- Guides the sliding gate of a grain bin's sump and holds a fixed steel cover clear above it.
- Datum: the bin's centre, with plus toward the wall.
- The gate is 2.66 mm steel and slides on the floor. Its window is 120.8 mm wide and runs from -139 to +251 mm when shut. From the window's inner end a slot 82 mm wide runs out through the gate's edge at -169 mm, and lets the gate pass the column.
- The gate moves 240 mm toward the wall and should stop at both ends.
- The cover lies flat over the guide. It is 196 mm wide and reaches to +261 mm.
- A column of 80 mm diameter stands at the centre.
- Gate, cover and guide each get about 0.08 mm of coating on every face.
- Nothing may stand out where the gate slides.
- 400 a year, in dust and grain.

The window is 390 mm long and the gate moves 240 mm, so a block 150 mm long meets the window's ends exactly at shut and at open. It lies from +101 to +251 mm, 61 mm clear of the column. At 120 mm wide it has 0.4 mm of play on each side before coating, and about 0.24 mm after.

The thickness sets the cover's height. At 4 mm the gate has 1.3 mm above it, or about 1.2 mm coated. A guide in the gate's own thickness would let the cover pinch it.

A fillet weld round the edge would foul the window. Four 16 mm holes take plug welds to the cover instead, so the edges stay clean. The piece is S235, laser cut, and is powder coated with the cover.

The model, in CadQuery:

```python
"""Gate guide. Plug welded to the sump cover through its holes, so that no bead stands where the gate slides."""

import cadquery as cq

CENTRE_X = 1146
LID_TO = 885
GUIDE_L = 150
GUIDE_W = 120
GUIDE_T = 4
PLUG_D = 16
GUIDE_END = CENTRE_X - LID_TO - 10

plugs = (
    cq.Workplane("XY", origin=(GUIDE_END - GUIDE_L / 2, 0, 0))
    .rarray(GUIDE_L / 2, GUIDE_W / 2, 2, 2)
    .circle(PLUG_D / 2)
    .extrude(GUIDE_T)
)

guide = (
    cq.Workplane("XY", origin=(GUIDE_END - GUIDE_L / 2, 0, 0))
    .rect(GUIDE_L, GUIDE_W)
    .extrude(GUIDE_T)
    .edges("|Z")
    .fillet(3)
    .cut(plugs)
)

result = guide
```
